The tub forms floor and ends of a tracked carrier's hull, between walls 529 mm apart whose lower edges run 135 mm above ground and rise at 45° over the last 58 mm to upright ends 1,500 mm apart. From mid-line, drive end and ground (x, y, z) it takes: at both ends, 40 mm air openings at x ±76 and ±126, z 278, and M6 lid screws at x 0 and ±177, 16 mm inboard, on a rim at z 353; at the drive end, M8 bolts at x ±219, z 249 and 332, and M5 fan screws 140 x 46 about x ±101, z 278 (at negative x only two, at x -31, z 301 and x -171, z 255); at the far end, stop button (22 mm), isolator (22 mm, with M6 bolts 27 mm each side) and socket (20 mm) at x 0, -205 and 205, z 278, and M5 screws at x ±66 and ±136, z 316; in the floor, M6 studs at x ±206, y 1,150 and 1,250, and M5 screws at x ±182, y 224. Stones strike it, water gets in, and 30 are needed yearly.

Stones and standing water speak against any seam across the floor, so floor, slopes, ends and rim are one 2 mm sheet of S235, laser-cut and folded six times. Its two long edges are welded to the walls. Steel takes dents and welds easily.

The top edges turn inward as 30 mm lips. They stiffen the ends and give the lid screws a seat: a 9.2 mm hole for a rivet nut, 16 mm in, lies well inside the lip. The lips are folded first, while the sheet is still open.

Each air opening is a group of seven upright slots, 3 mm wide with 3 mm bars, which stops gravel but passes air. Six 5 mm drain holes lie along the sides of the floor, where water collects beside the walls. The stop button's hole has a notch against turning. The floor's stud holes are 6.2 mm, a close fit for M6 weld screws. Besides its air slots, the drive end has only the ten holes that take a bolt or screw: four of 9 mm for M8 and six of 5.5 mm for the fans. At negative x there are two fan screw holes on a diagonal, not four, for the other two would get no screw. Spare holes are left out too: even one of 3.4 mm is wider than the 3 mm air slots, and with nothing behind it lets in grit that they stop.

The part in CadQuery (millimetres):

```python
"""Hull tub."""

import math
import cadquery as cq

SIDES = (1, -1)  # right, left
CLEAR = {3: 3.4, 4: 4.5, 5: 5.5, 6: 6.6, 8: 9, 10: 11}  # ISO 273 medium clearance holes
deck_l = 1500
deck_z = 360
hull_x = 267  # outer face of each hull wall
floor_z = 135  # underside of the hull
nose = 58  # 45 degree chamfer under each end
wall_t = 2.5
sheet_t = 2  # tub and lids
tub_lip = 30
tube = 20
drain_hole = 5
lid_stop = 5  # the lids stop on the tall heads of their rivet nuts
rivet_nut_hole = 9.2  # 9 once coated
lid_end_y = 16
lid_end_pitch = 177
mid_y = deck_l / 2
inner_x = hull_x - wall_t
seat_z = deck_z - sheet_t - lid_stop  # top of the rim that carries the lids
vent_z = 278
vent_pair_x = 101
vent_pitch = 50
vent_size = 40
vent_r = 14
vent_slots = 7
slot_pitch = 6
slot_w = 3
fan_screw = (140, 46)  # pitch across and in height
shelf_bolt_x = 219
shelf_bolt_zs = (249, 332)
baffle_screws = [(s * 35, 38) for s in SIDES]
shelf_l = 205
shelf_ear = 36
shelf_foot = 28
shelf_waist = (400, 70)  # the shelf that the M8 bolts hold is narrower behind its ears: width, and from where
battery_y = mid_y + 10
panel = (380, 130, 20)
panel_y = 1200
panel_foot = 26
panel_bolt_pitch = 100
switch_z = 278
stop_x, isolator_x, socket_x = 0, -205, 205
stop_hole, isolator_hole, socket_hole = 22.5, 22.5, 20.4
stop_notch = (3.4, 24.3)  # IEC 60947-5-1 keyway: width, and height over hole and keyway
isolator_pitch = 54
stud_play = 0.2
panel_bolt_x = panel[0] / 2 + panel_foot - 10


def grid(dx, dy, centre=(0, 0)):
    return [(centre[0] + i * dx / 2, centre[1] + j * dy / 2) for i in SIDES for j in SIDES]


lid_end_holes = [(k * lid_end_pitch, lid_end_y) for k in (-1, 0, 1)]
fan_holes = grid(*fan_screw, (vent_pair_x, vent_z)) + grid(*fan_screw, (-vent_pair_x, vent_z))[::3]  # on the left only two, across the diagonal
panel_holes = grid(2 * panel_bolt_x, panel_bolt_pitch, (0, panel_y))
baffle_holes = [(s * vent_pair_x + x, vent_z + z) for s in SIDES for x, z in baffle_screws]
shelf_foot_holes = [(s * (shelf_waist[0] - shelf_ear) / 2, shelf_l + shelf_foot - 9) for s in SIDES]
drain_holes = [(s * (inner_x - tube), y) for s in SIDES for y in (nose + tube, battery_y, deck_l - nose - tube)]
isolator_holes = [(isolator_x + s * isolator_pitch / 2, switch_z) for s in SIDES]


def grilles(xs):
    """Upright slots in squares with round corners, through both ends."""
    slots = cq.Workplane("XZ")
    for k in range(vent_slots):
        x = (k - (vent_slots - 1) / 2) * slot_pitch
        into = max(abs(x) - (vent_size / 2 - vent_r), 0)
        length = vent_size - 2 * (vent_r - math.sqrt(vent_r ** 2 - into ** 2))
        slots = slots.pushPoints([(c + x, vent_z) for c in xs]).slot2D(length, slot_w, 90)
    return slots.extrude(-deck_l)


tub_profile = [(0, seat_z), (0, floor_z + nose), (nose, floor_z), (deck_l - nose, floor_z), (deck_l, floor_z + nose), (deck_l, seat_z)]
fan_xs = [s * vent_pair_x + k * vent_pitch / 2 for s in SIDES for k in SIDES]

# bent sheet, open at the sides and between the lips
tub = (
    cq.Workplane("YZ")
    .polyline(tub_profile)
    .close()
    .extrude(inner_x, both=True)
    .edges("|X")
    .fillet(2 * sheet_t)
    .faces("<X or >X")
    .shell(-sheet_t)
)
opening = (
    cq.Workplane("XY", origin=(0, mid_y, seat_z + sheet_t))
    .rect(2 * hull_x, deck_l - 2 * tub_lip)
    .extrude(-tub_lip)
)

# drive end
drive_end = (
    cq.Workplane("XZ")
    .pushPoints(fan_holes)
    .circle(CLEAR[5] / 2)
    .pushPoints([(s * shelf_bolt_x, z) for s in SIDES for z in shelf_bolt_zs])
    .circle(CLEAR[8] / 2)
    .extrude(-sheet_t)
)

# far end: switches
far_plane = cq.Workplane("XZ", origin=(0, deck_l, 0))
far_end = (
    far_plane
    .pushPoints([(stop_x, switch_z)])
    .circle(stop_hole / 2)
    .pushPoints([(isolator_x, switch_z)])
    .circle(isolator_hole / 2)
    .pushPoints([(socket_x, switch_z)])
    .circle(socket_hole / 2)
    .pushPoints(isolator_holes)
    .circle(CLEAR[6] / 2)
    .pushPoints(baffle_holes)
    .circle(CLEAR[5] / 2)
    .extrude(sheet_t)
)
notch_h = stop_notch[1] - stop_hole / 2
notch = (
    cq.Workplane("XZ", origin=(stop_x, deck_l, switch_z + notch_h / 2))
    .rect(stop_notch[0], notch_h)
    .extrude(sheet_t)
)

rim_holes = (
    cq.Workplane("XY", origin=(0, 0, seat_z))
    .pushPoints(lid_end_holes + [(x, deck_l - y) for x, y in lid_end_holes])
    .circle(rivet_nut_hole / 2)
    .extrude(-sheet_t)
)

floor_holes = (
    cq.Workplane("XY", origin=(0, 0, floor_z))
    .pushPoints(drain_holes)
    .circle(drain_hole / 2)
    .pushPoints(shelf_foot_holes)
    .circle(CLEAR[5] / 2)
    .pushPoints(panel_holes)
    .circle((6 + stud_play) / 2)
    .extrude(sheet_t)
)

result = (
    tub.cut(opening)
    .cut(grilles(fan_xs))
    .cut(drive_end)
    .cut(far_end)
    .cut(notch)
    .cut(rim_holes)
    .cut(floor_holes)
)
```
